Shut for good over a toy drone's lithium cell and its charge board, this part also gives the user's finger a hold: finger and thumb pinch the battery's rear end with 6 N and pull it from its bay. In mm from the case's front end and from the joint upward, the tray below is 30.8 × 64.5 with 1.2 corners, and its rim has, as moulded, a step 0.65 deep inside a 0.5 wide lip, with a ridge 0.4 high along the step for the weld to melt; the cell's top stands at 0.8 and may swell by 1.0, the drone's battery plug stands against the front end across x ±4 and higher than the lid, sockets open through the front wall under the joint at x 0 and x −9.25, and a charging lamp lies under x 5.6, y 9.25. Two pins in the bay pass at height 2.95, at x ±8 with the battery home, while behind the case the space is open; the yearly need is 200,000.

Cell swelling and the bay's pins settle the height. The inside has to clear 1.8 mm and the outside must stay under 2.95 mm, so a 1.0 mm roof ends at 2.8 mm. I mould the lid in ABS, which welds ultrasonically to a tray of the same plastic and leaves no screws near the pouch.

A tongue 0.5 mm long runs round the edge and drops into the tray's step. It locates the lid and gives the weld its seam: the tray's ridge melts under it and fills the 0.15 mm that is left there. It is interrupted over the two sockets.

At the rear, the roof runs on as a grip, 14 mm wide and 4.5 mm long, with a 0.8 mm rib for the fingertip. Pinched with 6 N at the rib, 3.8 mm out, it sees 6 × 3.8 / (14 × 1² / 6) = 10 MPa.

The front wall is 1.5 mm thick, because the plastic enters there, on an end that slides on nothing. The gate goes at x 8, because within x ±4 its stub would strike the drone's plug. A 2 mm hole shows the charging lamp.

The model, in CadQuery:

```python
"""Battery lid, placed as in the drone: the case's front end is at y -5.5, and the joint with the tray at z 26.9."""

import math
import cadquery as cq

THIN = 1.0
DRAFT = 1.0
SHUT = 3
CASE_X = 15.3
CASE_FRONT = -5.5
CASE_REAR = 59
CASE_SEAM = 26.9
CASE_TOP = 29.7
GRIP_W = 14
GRIP_END = 63.5
WELD_STEP = 0.5
CHARGE_BOARD = (28, 10.6, 0.8)
CHARGE_Z = 21
USB_X = -9.25
USB_MOUTH, USB_DIP, USB_PLAY = 8, 0.25, 0.2  # Micro-USB B socket with flange: across its flared mouth, how far that dips under the board's top, and its play in the notch
CHARGE_LAMP, PEEPHOLE_D = (5.6, 3.75), 2  # the lamp that is lit while the cell charges, and the hole over it in the lid
POWER_BODY = (8, 5, 5)


def tan(degrees):
    return math.tan(math.radians(degrees))


def outline(w, y0, y1, r, z, inset):
    """A rounded rectangle at height z, centred on x 0 and drawn inward by inset."""
    return (
        cq.Sketch()
        .rect(w - 2 * inset, y1 - y0 - 2 * inset)
        .vertices()
        .fillet(r - inset)
        .moved(cq.Location((0, (y0 + y1) / 2, z)))
    )


def prism(corners, z0, z1, inset=0.0, draft=DRAFT, edge=0.0):
    """The outline (w, y0, y1, r) at z0, narrowing by its draft toward z1, where its edge may be chamfered."""
    high = z1 - z0
    levels = [(0, 0), (high - edge, 0), (high, edge)] if edge else [(0, 0), (high, 0)]
    sections = [outline(*corners, z0 + h, inset + more + h * tan(draft)) for h, more in levels]
    return cq.Workplane("XY").placeSketch(*sections).loft(ruled=True)


CASE_W = 2 * (CASE_X + 0.1)
CASE, CASE_EDGE = (CASE_W, CASE_FRONT, CASE_REAR, 1.2), 0.4
CHARGE_TOP = CHARGE_Z + CHARGE_BOARD[2]


def case_port(x, w, foot):
    """A notch through the front of the weld lip, widening toward the seam."""
    z0 = foot - 0.2
    flare = (CASE_SEAM - z0) * tan(SHUT)
    return (
        cq.Workplane("XZ", origin=(0, CASE_FRONT + 1.6, 0))
        .polyline([
            (x - w / 2, z0),
            (x + w / 2, z0),
            (x + w / 2 + flare, CASE_SEAM),
            (x - w / 2 - flare, CASE_SEAM),
        ])
        .close()
        .extrude(2.6)
    )


room = (CASE_W, CASE_FRONT + THIN / 2, CASE_REAR, 1.2)
grip = (GRIP_W, CASE_REAR - 3, GRIP_END, 1.5)
grip_ridge = (GRIP_W - 2, GRIP_END - 1.25, GRIP_END - 0.15, 0.5)

lid = (
    prism(CASE, CASE_SEAM, CASE_TOP, edge=CASE_EDGE)
    .union(prism(grip, CASE_TOP - THIN, CASE_TOP))
    .union(prism(grip_ridge, CASE_TOP, CASE_TOP + 0.8, edge=0.3))
    .union(prism(CASE, CASE_SEAM - WELD_STEP, CASE_SEAM, THIN / 2 + 0.04, 0))
    .cut(prism(room, CASE_SEAM, CASE_TOP - THIN, THIN))
    .cut(prism(room, CASE_SEAM - 1, CASE_SEAM, THIN, 0))
)

# Notches for the power socket and for the flared mouth of the USB socket.
lid = lid.cut(case_port(0, POWER_BODY[0] + 0.05, CHARGE_TOP))
lid = lid.cut(case_port(USB_X, USB_MOUTH + USB_PLAY, CHARGE_TOP - USB_DIP))

peephole = (
    cq.Workplane("XY", origin=(*CHARGE_LAMP, CASE_TOP - THIN))
    .circle(PEEPHOLE_D / 2)
    .extrude(THIN)
)

result = lid.cut(peephole)
```
